A toy walker's legs swing flat along its side plates and must not scrape on them. Design the rubbing piece; each side takes two, one upright in front of the motor shaft and one lengthwise below it.

Each sits on the plate's outer face over a slot, 8 mm long and 2.75 mm wide, cut through 2.5 mm plywood. The leg's inner face passes 3.65 mm off the plate and should keep about 0.25 mm of play. Eccentrics on the shaft sweep a circle of 15.95 mm radius; the slots' centre lines lie 18.3 mm from the shaft. Along its slot a piece may reach 17 mm to either side before it meets the other one.

When the walker stands on one foot, the leg leans on these pieces with about 1 N and slides over them 36 times a minute, dry. Children fit them without tools or glue, and they must stay in. 80,000 a year.

A strip of plywood standing on edge gives the leg a narrow rail to slide on, and laser cutting sets its height directly. It stands 3.4 mm above the plate, which leaves the leg 0.25 mm.

The strip is 2.5 mm thick, so its near face lies 17.05 mm from the shaft, 1.1 mm outside the eccentrics' sweep. It is 28 mm long, to steady the leg over a good length while staying inside the 17 mm allowed each way. The two outer corners are rounded to 1 mm, so that a leg arriving from the side rides up and doesn't catch.

Below sits one tab, 8 mm wide and 2.5 mm long, as deep as the plate. A small round barb on each edge stands 0.15 mm proud and crushes against the slot's end as the tab is pressed in. That holds the pad without glue, and the leg's lean presses it further home.

CAD program (CadQuery, mm):

```python
"""Pad."""

import cadquery as cq

PLY = 2.5
TAB_W = 8
CRUSH_H, CRUSH_R = 0.15, 0.8  # the barbs on a tab that is pressed in
LEAD_IN = 0.3  # on the corners of tabs
GAP = 19  # between the side plates
PLATE_OUT = GAP / 2 + PLY
PAD_L, PAD_R = 28, 1
SHAFT_HALF_L = 18.4
LEG_PLAY = 0.25  # on each face
LEG_IN = SHAFT_HALF_L - LEG_PLAY - PLY
PAD_H = LEG_IN - LEG_PLAY - PLATE_OUT


def tab(width, length=PLY):
    """A tab that stands out along -y from the origin, with lead-in corners."""
    return (
        cq.Workplane("XY")
        .box(width, length, PLY)
        .translate((0, -length / 2, 0))
        .edges("|Z and <Y")
        .chamfer(LEAD_IN)
    )


def barbed_tab(width):
    """A tab as wide as its slot, with a barb on each edge that crushes as it is pressed in."""
    barbs = (
        cq.Workplane("XY")
        .pushPoints([(side * (width / 2 + CRUSH_H - CRUSH_R), -PLY / 2) for side in (-1, 1)])
        .circle(CRUSH_R)
        .extrude(PLY / 2, both=True)
    )
    return tab(width).union(barbs)


pad = (
    cq.Workplane("XY")
    .box(PAD_L, PAD_H, PLY, centered=(True, False, True))
    .edges("|Z and >Y")
    .fillet(PAD_R)  # the leg rides up on these corners
    .union(barbed_tab(TAB_W))
)

result = pad
```
